- Back and sides of a scanning head: it covers a 13.56 MHz loop antenna on a board of 180 x 244 mm and must not damp its field.
- Datum: middle of the outer back face; x across, y up, z forward.
- End caps: outline 210 x 52 mm with rear corners of 12 mm radius, the same outline as the head. Their shoulders stand 272 mm apart, and their tongues are 203.7 mm wide.
- Metal plate behind the back: M3 threads at (±78, −48), (±78, 112), (44, 79) and (46, −13) for the board's spacers; a 12 mm lead hole at (26, 77).
- Screws of 2.9 mm enter caps and inner cleats from both sides, at z 38, y −125, 34 and 125.
- The head moves along bookcases and may be knocked with 100 N. White, seen by the public.
- 80 a year.

Metal sides would damp the loop, so the housing is plastic. A constant U section needs no mould at 80 a year: I rout white ABS sheet, 3 mm thick, with every hole in it, and bend it hot over a form. A laser would char the edges and drive poisonous fumes out of ABS. The sheet's own colour is the finish.

The bends have a 9 mm inside radius, which gives the caps' 12 mm outside. The inside is 204 mm wide and takes the tongues with 0.15 mm on each side. The length is 271.6 mm, 0.4 mm short of the caps' shoulders, so the caps always close on their screws.

Six 3.4 mm holes in the back let the board's spacers screw through into the plate behind and clamp the housing between them; the 12 mm hole passes the lead. Three 3.4 mm holes in each side tie it to both caps and a cleat. A 100 N knock on the corner of a cap falls at worst on the one screw beside it. That presses on the wall of the hole with 100 / (2.9 × 3) = 11.5 MPa, and ABS yields at about 40 MPa, so it holds.

CAD program (OpenSCAD, mm):

```openscad
// Head housing.

$fn = 96;

SIDES = [-1, 1];
CLEARANCE = 3.4; // for M3

WALL = 3; // of every formed shell
GAP = 0.4; // between housing and caps, both ends together
HEAD_W = 210;
HEAD_H = 320;
HEAD_T = 52;
HEAD_R = 12;
CAP_H = 24;
HEAD_SIDE_SCREW = [38, HEAD_H / 2 - CAP_H - 11]; // depth from the back, height from the middle
CLEAT_Y = 34;
// for the board's spacers: four in a rectangle, and two within it
HEAD_STANDOFFS = concat(
    [for (a = SIDES, b = SIDES) [a * 78, 32 + b * 80]],
    [[44, 79], [46, -13]]
);
HEAD_WAY = [26, 77];
HEAD_WAY_D = 12;

eps = 0.1;

// A round hole down from the origin, open at both ends.
module through(diameter, depth) {
    translate([0, 0, -depth - eps])
        cylinder(d = diameter, h = depth + 2 * eps);
}

// The section of the shell: a back with two sides, rounded where they meet.
module head_profile() {
    intersection() {
        translate([-HEAD_W / 2, 0])
            square([HEAD_W, HEAD_T]);
        difference() {
            offset(r = HEAD_R) head_core();
            offset(r = HEAD_R - WALL) head_core();
        }
    }
}

// Spans the centres of the bends, and runs on past the open front.
module head_core() {
    translate([-HEAD_W / 2 + HEAD_R, HEAD_R])
        square([HEAD_W - 2 * HEAD_R, 2 * HEAD_T]);
}

module housing() {
    difference() {
        rotate([90, 0, 0])
            linear_extrude(height = HEAD_H - 2 * CAP_H - GAP, center = true)
                head_profile();

        for (p = HEAD_STANDOFFS)
            translate([p[0], p[1], WALL])
                through(CLEARANCE, WALL);

        translate([HEAD_WAY[0], HEAD_WAY[1], WALL])
            through(HEAD_WAY_D, WALL);

        // side screws of the caps, and those of the cleats
        for (side = SIDES, y = [-HEAD_SIDE_SCREW[1], CLEAT_Y, HEAD_SIDE_SCREW[1]])
            translate([side * HEAD_W / 2, y, HEAD_SIDE_SCREW[0]])
                rotate([0, side * 90, 0])
                    through(CLEARANCE, WALL);
    }
}

housing();
```
